An electric van's motor drives the first stage of an oil-splashed gear case. This gear sits on the motor's shaft.

- Mating wheel: 53 teeth, module 2, pressure angle 20 degrees, right-hand helix of 15 degrees, face 22 mm. Shafts are 74.54 mm apart.
- Shaft: 19 mm, with a 6 x 6 x 20 round-ended key, its top 12 mm from the axis. A shoulder stops the gear 1 mm past one end of the wheel's face. A washer and an M8 screw clamp the other end; the shaft ends 23.5 mm from the shoulder.
- Motor and gear go in together through a 50 mm hole.
- 25 N m lasting, 80 N m at peak, both ways, up to 6,000 rpm.
- 400 a year.

The centre distance fixes the tooth sum: 2 x 74.54 x cos 15° / 2 = 72, so this gear has 19 teeth, with a left-hand helix. Its tips measure 43.3 mm and pass the 50 mm hole.

At peak the teeth carry 80 / 0.01967 = 4.07 kN. Over the wheel's 22 mm face that bends the root at about 280 MPa, which calls for a hardened tooth. 16MnCr5 is turned and hobbed soft, then case-hardened and ground.

The gear is 24 mm long, 1 mm past the wheel at each end, so small axial errors cost no contact. That length also overhangs the shaft by 0.5 mm, so the washer clamps the gear and not the shaft.

The keyway reaches 12.3 mm from the axis, 0.3 clear of the key. From its corners to the tooth roots 4.5 mm of steel remains, a little over two modules. The key's flank bears about 240 MPa at peak and 75 at rated torque.

The part in FreeCAD (millimetres):

```python
"""Motor pinion. Z is the shaft's axis; the wheel's face runs from z = 22 to 44, and the shaft's shoulder is at z = 45."""

import math

import FreeCAD as App
import Part
from FreeCAD import Vector

HELIX = 15
FIRST_STAGE = (2, 19, 53)
FIRST_Z = (22, 44)


def sin(degrees):
    return math.sin(math.radians(degrees))


def cos(degrees):
    return math.cos(math.radians(degrees))


def tan(degrees):
    return math.tan(math.radians(degrees))


def block(x0, x1, y0, y1, z0, z1):
    return Part.makeBox(x1 - x0, y1 - y0, z1 - z0, Vector(x0, y0, z0))


def toothed(module, count, helix=0, backlash=0.15):
    """A wire of involute teeth with a pressure angle of 20 degrees, one of them on X."""
    pitch, press = module * count / 2 / cos(helix), math.atan(tan(20) / cos(helix))
    base, root, tip = pitch * math.cos(press), pitch - 1.25 * module, pitch + module

    def point(r, k, hand):
        roll = math.acos(min(base / r, 1))
        a = 2 * math.pi * k / count + hand * (math.pi / 2 / count - backlash / 2 / pitch + math.tan(press) - press - math.tan(roll) + roll)
        return Vector(r * math.cos(a), r * math.sin(a), 0)

    foot, edges = max(base, root), []
    middle = (foot + tip) / 2
    for k in range(count):
        if foot > root:
            edges.append(Part.makeLine(point(root, k, -1), point(foot, k, -1)))
        edges.append(Part.Arc(*[point(r, k, -1) for r in (foot, middle, tip)]).toShape())
        edges.append(Part.makeLine(point(tip, k, -1), point(tip, k, 1)))
        edges.append(Part.Arc(*[point(r, k, 1) for r in (tip, middle, foot)]).toShape())
        if foot > root:
            edges.append(Part.makeLine(point(foot, k, 1), point(root, k, 1)))
        edges.append(Part.makeLine(point(root, k, 1), point(root, k + 1, -1)))
    return Part.Wire(edges)


def lead_of(module, count):
    return math.pi * module * count / sin(HELIX)


def helical_teeth(module, count, hand, start, end):
    height, lead = end - start, lead_of(module, count)
    twist = hand * 360 * height / lead
    section = toothed(module, count, HELIX).rotated(Vector(0, 0, 0), Vector(0, 0, 1), -twist / 2)
    # The straight spine carries the section, and the helix turns it
    spine = Part.Wire([Part.makeLine(Vector(0, 0, 0), Vector(0, 0, height))])
    sweep = Part.BRepOffsetAPI.MakePipeShell(spine)
    sweep.setAuxiliarySpine(Part.makeHelix(lead, height, 1, 0, hand < 0), False, 0)
    sweep.add(section, False, False)
    sweep.build()
    sweep.makeSolid()
    return sweep.shape().translated(Vector(0, 0, start))


PINION_BORE = (19, 6, 12.3)


def keyed_bore(shape, d, key, reach, start, end):
    shape = shape.cut(Part.makeCylinder(d / 2, end - start, Vector(0, 0, start)))
    return shape.cut(block(0, reach, -key / 2, key / 2, start, end))


PINION_Z = (FIRST_Z[0] - 1, FIRST_Z[1] + 1)

pinion = helical_teeth(*FIRST_STAGE[:2], -1, *PINION_Z)
pinion = keyed_bore(pinion, *PINION_BORE, *PINION_Z)

result = pinion
Part.show(result)
```
